Each of the two coils in a mains transformer needs a cover that holds its last turns and insulates them until resin is poured.

1. The finished coil is 25.6 mm square outside, with corners of 5.6 mm radius.
2. It lies between two drafted flanges, 8.05 mm apart at the middle of its height and 8.27 mm at its top and bottom. Their rims stand 0.6 mm above it at top and bottom, and 0.8 mm beside it at mid-height. At least 0.3 mm of rim must remain clear.
3. No strip of wire may show beside the flanges.
4. The cover goes on while the coil is still on the winding machine, without handwork.
5. It sees about 85 °C.
6. 100,000 are needed a year.

The winder is already turning the coil, so the quickest cover is adhesive polyester tape, laid on by a taping head. It holds itself, needs no tool of its own and stands the 85 °C.

A tape as wide as the section at mid-height, 8.05 mm, leaves 0.22 mm uncovered at the coil's top and bottom, where the flanges are 8.27 mm apart, and misses need 3. So the tape is slit 8.3 mm wide. The finished wrap is 0.2 mm thick. That leaves 0.4 mm of rim above it, more than the 0.3 mm asked. At mid-height the wider tape has 0.25 mm to spare, which turns up against the flanges; even if it all goes to one side, 0.35 mm of the 0.8 mm rim stays clear. The shape simply follows the coil: 25.6 mm square inside and 26.0 mm outside, with the corner radius growing from 5.6 to 5.8 mm. Its ends follow the flanges, from 8.05 mm apart at mid-height to 8.27 mm at top and bottom; the turned-up edges aren't drawn. The resin's designer is asked to leave room for these ends, up to 0.11 mm more at each than for a wrap 8.05 mm wide throughout.

The model, in FreeCAD:

```python
"""Coil wrap."""

import FreeCAD as App
import Part
from FreeCAD import Vector

LEG = 7
WINDOW = 3 * LEG
TUBE = 16.4
TUBE_R = 1
BOBBIN_L = WINDOW - 0.4
FLANGE_T, DIVIDER_T = 1, 2.5  # over 3.2 of sealed creepage from primary to secondary
BUILD, TAPE = 4.6, 0.2
COIL_L = (BOBBIN_L - DIVIDER_T) / 2 - FLANGE_T
TAPE_W = 8.3  # covers the 8.27 between the flanges at the coil's top and bottom
LEAN = 0.0087  # tangent of the flanges' 0.5 degree draft
start = BUILD
end = BUILD + TAPE


def rounded_block(offset):
    """Square block along Y, its corners rounded, at an offset from the tube."""
    side = TUBE + 2 * offset
    block = Part.makeBox(side, TAPE_W, side, Vector(-side / 2, -TAPE_W / 2, -side / 2))
    corners = [e for e in block.Edges if e.BoundBox.YLength > COIL_L / 2]
    return block.makeFillet(TUBE_R + offset, corners)


def flange_gap():
    """Room between the drafted flanges, narrowest at mid-height."""
    narrow, wide = COIL_L / 2, COIL_L / 2 + LEAN * TUBE
    outline = [(wide, -TUBE), (narrow, 0), (wide, TUBE), (-wide, TUBE), (-narrow, 0), (-wide, -TUBE), (wide, -TUBE)]
    face = Part.Face(Part.makePolygon([Vector(-TUBE, y, z) for y, z in outline]))
    return face.extrude(Vector(2 * TUBE, 0, 0))


# The tape's spare width turns up against the flanges; it is drawn trimmed to them
ring = rounded_block(end).cut(rounded_block(start)).common(flange_gap())

result = ring
Part.show(result)
```
